A patrol robot's frame has two side rails, 90 mm high and 290 mm apart inside; this part joins them at each end, and 100 are needed a year. Two M8 screws pass through each rail, 22.5 mm above and below its mid-height, and reach 19 mm past its inner face. Taking the middle of the part's outer face as datum, a mast is held there by three M8 screws 22.5 mm up: one in the middle, and one 45 mm to each side, through a corner bracket. Damper mounts hang from M8 screws 22.5 mm down, at 86 and 120 mm to each side. Sensors on the same face and a computer on the inner one need places that can shift. A hand that pulls on the mast with 100 N, 615 mm above the datum, tries to twist the part. It works outdoors in spray.

Movable fixings on both faces call for slots, so I take standard 45 × 90 slotted profile in 6063-T6, stood on edge to match the rails. It is sawn to 290 mm and anodised.

The twist decides the section. 100 N × 615 mm is 61.5 N·m, half of it at each end. Two screws 45 mm apart take that as 30,750 / 45 = 683 N each, across the screw. A 45 × 45 bar would have one screw an end, and only friction under it would resist the twist.

The profile's two cores are 6.8 mm, the tapping size for M8, so the ends need no drilling. Each is tapped 22 mm deep, which leaves 3 mm beyond the screw's tip. The slots, 10 mm wide, run the whole length and take the mast, dampers and sensors without further holes.

CAD program (build123d, mm):

```python
"""End member, drawn along z from one end at z = 0. On the robot x points up, and the middle of the outer face is at (0, 22.5, 145)."""

from build123d import *

CLEAR = {3: 3.4, 4: 4.5, 5: 5.5, 6: 6.6, 8: 9}
P = 45
H = P / 2
SLOT_W, LIP, SLOT_DEPTH, CORE_D = 10, 4, 14, 6.8
CORE_THREAD = 22
ACCESS_D = 14
FRAME_W = 380
SIDE = FRAME_W / 2
INSIDE = SIDE - P
X, Y, Z = Vector(1, 0, 0), Vector(0, 1, 0), Vector(0, 0, 1)


def profile_section(cells):
    """45 x 45 or 45 x 90 slotted profile, the long side along x."""
    width = cells * P
    cores = [((k - (cells - 1) / 2) * P, 0) for k in range(cells)]
    half = [(SLOT_W / 2, 0), (SLOT_W / 2, -LIP), (11, -LIP), (11, -10), (7, -SLOT_DEPTH)]
    slot = [(-x, y) for x, y in half] + half[::-1]
    mouths = [Location((x, side * H), 90 - 90 * side) for x, _ in cores for side in (1, -1)] + [Location((side * width / 2, 0), -90 * side) for side in (1, -1)]
    with BuildSketch() as section:
        RectangleRounded(width, P, 3)
        with Locations(*mouths):
            Polygon(*slot, align=None, mode=Mode.SUBTRACT)
        with GridLocations(width - 11.5, P - 11.5, 2, 2):
            Rectangle(7.5, 7.5, mode=Mode.SUBTRACT)
        with Locations(*cores):
            Circle(CORE_D / 2, mode=Mode.SUBTRACT)
        if cells == 2:
            right = [(9.5, -20.5), (9.5, -11.5), (14, -7), (14, 7), (9.5, 11.5), (9.5, 20.5)]
            Polygon(*right, *[(-x, y) for x, y in right[::-1]], align=None, mode=Mode.SUBTRACT)
    return section.sketch


def at(point, z=Z, x=None):
    """The place at a point whose z axis, and x axis if it matters, point those ways."""
    z = Vector(z).normalized()
    x = Vector(x) if x is not None else (X if abs(z.X) < 0.9 else Y)
    return Plane(Vector(point), x - z * x.dot(z), z).location


cells = 2
length = 2 * INSIDE
tapped_ends = (0, 2 * INSIDE)
bolts = ()

with BuildPart() as bar:
    extrude(profile_section(cells), length, dir=Z)
    for z in tapped_ends:
        with Locations((0, 0, z)):
            with GridLocations(P, 0, cells, 1):
                Hole(4, CORE_THREAD)
    for x, z in bolts:
        with Locations(at((x, H, z), Y)):
            CounterBoreHole(CLEAR[8] / 2, ACCESS_D / 2, LIP + 1, P)

result = bar.part
```
